An adapter, 60 a year, between a small rotary table and the nozzle holder that hangs under it. The table turns 90 degrees to and fro, so that a flat spray can be laid in two directions.

Datum: the table's axis and its lower face.

- Table: 46 mm in diameter, four M5 threads on a 32 mm circle at 45 degrees, two dowel holes 32 mm apart along the holder's direction: 4 mm on the side away from the holder, 4.1 mm on the holder's side.
- Holder: its top is 22 x 38 mm, centred 36 mm from the axis. From that centre, M4 threads lie at (5, 13) and (-5, -13), dowel holes at (-5, 13), of 4 mm, and (5, -13), of 4.1 mm.
- The nozzle's tip must stay on the axis, also after the holder has been off.
- A fixed ledge passes 5 mm above the table's lower face.
- A jet block, screwed to the holder's side toward the axis, reaches under two of the table's screws. Its top lies 1 mm below the holder's top.
- The holder hangs no more than 15 mm below the table's lower face.
- Load: 15 N at 50 mm from the axis, and 1.8 N m from the table.

The tip's place depends on two joints in a row, so each gets its own pair of dowels, pressed into this plate: two upward into the table, two downward into the holder. Screws only clamp.

A flat plate 12 mm thick stays within the 15 mm allowed. It is 44 mm wide and 88 mm long, from 37 mm on one side of the axis to 51 mm on the other, which covers the holder's top. The load is 15 x 50 = 0.75 N m, under 1 MPa in a section of 44 x 12² / 6 = 1,056 mm³. The thickness serves the joints: an M5 head is sunk 5.5 mm and still has 6.5 mm under it.

The table's screws go in from below, the holder's from above. All heads are sunk. Above, this keeps the whole 5 mm free under the ledge as the plate turns; below, the holder side stays flat and clears the jet block. The holder is screwed to the plate first, then the plate to the table; the jet block, which covers two of the table's screws, goes on last.

It is milled from aluminium flat bar in two set-ups and anodised.

The part in CadQuery (millimetres):

```python
"""Swivel plate. The origin is the nozzle's tip, on the table's axis; the table's lower face is at z = 80, z points up, and the holder lies toward +x."""

import cadquery as cq

CLEAR = {3: 3.4, 4: 4.5, 5: 5.5, 6: 6.6, 8: 9}
COUNTERBORE = {3: 6.5, 4: 8, 5: 9.5, 6: 11}
SINK = {3: 3.5, 4: 4.5, 5: 5.5, 6: 6.5}
DOWEL, DOWEL_GRIP, LEAD_IN = 4, 0.02, 0.4
PLATE = 12  # thickness
TABLE_CIRCLE = 32
HOLDER_X = (25, 47)
HOLDER_TOP = 68
SWIVEL_PLATE_X, SWIVEL_PLATE_HALF, HOLDER_SCREW = (-37, 51), 22, (5, 13)


def both(v):
    return (-v, v)


def counterbored(places, size):
    return places.cboreHole(CLEAR[size], COUNTERBORE[size], SINK[size])


def dowel_holes(places):
    """Tight holes that grip their dowels, as all do in this plate, with their lead-in."""
    d = DOWEL - DOWEL_GRIP
    return places.cskHole(d, d + 2 * LEAD_IN, 90)


def from_above(plate):
    return plate.faces(">Z").workplane(origin=(0, 0, 0))


def from_below(plate):
    """The lower face, where the local y points toward -y."""
    return plate.faces("<Z").workplane(origin=(0, 0, 0))


TABLE_DOWELS = [(x, 0) for x in both(TABLE_CIRCLE / 2)]
HOLDER_MID = sum(HOLDER_X) / 2
HOLDER_SCREWS, HOLDER_DOWELS = (
    [(HOLDER_MID + s * HOLDER_SCREW[0], hand * s * HOLDER_SCREW[1]) for s in both(1)]
    for hand in (1, -1)
)


def make_swivel_plate():
    plate = (
        cq.Workplane("XY", origin=(sum(SWIVEL_PLATE_X) / 2, 0, HOLDER_TOP))
        .rect(SWIVEL_PLATE_X[1] - SWIVEL_PLATE_X[0], 2 * SWIVEL_PLATE_HALF)
        .extrude(PLATE)
        .edges("|Z")
        .fillet(3)
    )
    plate = counterbored(from_below(plate).polarArray(TABLE_CIRCLE / 2, 45, 360, 4), 5)
    plate = counterbored(from_above(plate).pushPoints(HOLDER_SCREWS), 4)
    plate = dowel_holes(from_above(plate).pushPoints(TABLE_DOWELS))
    plate = dowel_holes(from_below(plate).pushPoints([(x, -y) for x, y in HOLDER_DOWELS]))
    return plate


result = make_swivel_plate()
```
